- Covers one battery hatch in a carrier's steel top plate, under a tipping deck.
- Hatch: 154 wide, 424 long. Datum: its centreline, its front edge and the plate's top.
- The lid presses a foam gasket from 3 down to 2 mm all round.
- Free plate for the seal: neighbours stand 89 out on one side, 104 on the other, 31 ahead of the hatch and 23 behind it.
- The plate can take threads ahead of and behind the hatch. Beside it, nuts would foul the battery's way out.
- Steelwork passes 38 above the plate.
- Rain and grit fall on it. No one stands on it. It comes off for every battery change.
- 80 a year.

Screws can only go at the two ends, so the lid must press its long sides down by its own stiffness. A flat 2 mm sheet would bow up between screw rows 451 apart.

I fold both long edges up, 25 high overall. That raises the section's second moment from 116 to about 15,500 mm⁴, some 134 times, and leaves 11 under the steelwork. The ends are left open, so rain runs off instead of standing in a tray.

It measures 174 × 473, which covers the hatch and the foam and keeps 2 mm from the nearest neighbour. Four M5 screws, two at each end, make battery changes quick. The lid is laser-cut from 5052 sheet, folded and anodised: light to lift off, and with no paint to chip. The seal halfway along the sides is the weakest place, and needs a spray test.

That place sets the height of the edges. The foam is 6 wide along each side, and at some 35 kPa the two sides together push up with 0.42 N/mm. That would bow a lid with edges 14 high by 1.2 mm, more than the 1 mm of squeeze, so halfway along the foam would stay near 2.6 instead of 2. Edges 25 high cut the bow to 0.2 mm, and the foam there to about 2.2.

The screws stand 60 either side of the centreline, to keep the flat ends level. At the front the foam is 28 wide and pushes up with 0.98 N/mm, and each side adds some 45 N at its corner. Outside each screw that makes a moment of about 1,150 N mm, and the foam between the screws answers with 1,180. With screws at 45 it would be 2,270 against 660, and the sides would lift; further out than 60, the middle of the end would. I ask the plate's designer to set the four nuts at 60 too, and the gasket's designer to move its holes to match.

The part in CadQuery (millimetres):

```python
"""Battery lid. x = 0 is the hatch's centreline; the hatch's front edge lies at y = 215, and the plate's top at z = 477."""

import cadquery as cq

SIDES = (-1, 1)
CLEAR = {2: 2.5, 3: 3.4, 4: 4.5, 5: 5.5, 6: 6.6, 8: 9, 10: 11, 20: 21}  # clearance holes
SKIN = 2
SQUEEZED = 2
TUB_TOP = 477
LID_SPAN, LID_HALF, LID_FLANGE, LID_SCREWS = (187, 660), 87, 25, [(s * 60, y) for s in SIDES for y in (200, 651)]  # a lid over each battery; its high edges hold the foam down between the screws


def trough(half, bottom, top, radius):
    """A block as long as the lid, with its two long lower edges rounded."""
    start, end = LID_SPAN
    return (
        cq.Workplane("XY", origin=(0, start, bottom))
        .box(2 * half, end - start, top - bottom, centered=(True, False, False))
        .edges("|Y and <Z")
        .fillet(radius)
    )


LID_SEAT = TUB_TOP + SQUEEZED

top = LID_SEAT + LID_FLANGE
screw_holes = (
    cq.Workplane("XY", origin=(0, 0, LID_SEAT))
    .pushPoints(LID_SCREWS)
    .circle(CLEAR[5] / 2)
    .extrude(SKIN)
)
lid = (
    trough(LID_HALF, LID_SEAT, top, 2 * SKIN)
    .cut(trough(LID_HALF - SKIN, LID_SEAT + SKIN, top, SKIN))
    .cut(screw_holes)
)

result = lid
```
